A telescopic column carries the arm unit of a rehabilitation trainer. We need the guide at the mouth of its outer tube, one per trainer, 150 a year.

The outer tube is a flat oval with a bore of 34.9 × 66.65 mm. The inner one, chromed, is 31.75 × 63.5 mm outside and slides by hand through 153 mm when the height is set. Round the outer tube's end stands a sheet-metal cover, 50 mm wide, with its front 38 mm ahead of the column's axis and front corners of 18 mm radius. The casing's back lies 38 mm behind the axis. The space between tube and cover is open at the top and must be closed neatly.

A patient leaning on the trainer presses the inner tube against the guide's front or back with about 1.3 kN.

Two jobs meet here: guiding a chromed tube and closing the casing. One printed piece does both.

The sleeve is 45 mm long. Spread over that length and the tube's width, 1.3 kN is about 0.9 MPa, light work for PETG, though the pressure rises at the mouth as the tube tips. The bore leaves 0.2 mm a side for sliding. The outside leaves 0.15 mm a side for glue, which holds the liner in the outer tube. Between them 1.2 mm of wall remains. That is thin, but the steel tube backs it all round.

A collar 1.5 mm thick rests on the tube's end and spreads to 47 mm wide. It stays 1.5 mm inside the cover's outline at the front and sides, so the painted edge shows as a clean rim, and it runs flush at the back. The liner is printed standing on this collar, which needs no support. A mould would never pay at 150 a year.

The part in CadQuery (millimetres):

```python
"""Top liner. Guides the inner column; its collar is the dark rim that closes the casing round the outer tube."""

import cadquery as cq

COVER_T = 1.21
PLATE_T = 4.76
GLUE_GAP = 0.15
SLEEVE_W = 38.1
SLEEVE_D = 69.85
SLEEVE_WALL = 1.6
INNER_W = 31.75
INNER_D = 63.5
TUBE_FLAT = 0.4
LINER_L = 45
LINER_PLAY = 0.2
COLLAR_T = 1.5
GAP_X = SLEEVE_W / 2
PLATE_X = GAP_X + PLATE_T
FIN_X = PLATE_X + COVER_T
FIN_R = 18
FIN_FRONT_TOP = -38
FIN_BACK_TOP = 38


def flat_oval(w, d, inset=0):
    """The section of a flat oval tube, or what lies inset inside it."""
    return (
        cq.Sketch()
        .rect(w - 2 * inset, d - 2 * inset)
        .vertices()
        .fillet((w - TUBE_FLAT) / 2 - inset)
    )


x, front = FIN_X - 1.5, FIN_FRONT_TOP + 1.5

liner = (
    cq.Workplane("XY")
    .placeSketch(flat_oval(SLEEVE_W, SLEEVE_D, SLEEVE_WALL + GLUE_GAP))
    .extrude(-LINER_L)
)
collar = (
    cq.Workplane("XY")
    .center(0, (front + FIN_BACK_TOP) / 2)
    .rect(2 * x, FIN_BACK_TOP - front)
    .extrude(COLLAR_T)
    .edges("|Z and <Y")
    .fillet(FIN_R - 1.5)
    .edges("|Z and >Y")
    .fillet(2)
)
bore = (
    cq.Workplane("XY")
    .placeSketch(flat_oval(INNER_W, INNER_D, -LINER_PLAY))
    .extrude(LINER_L, both=True)
)

result = liner.union(collar).cut(bore)
```
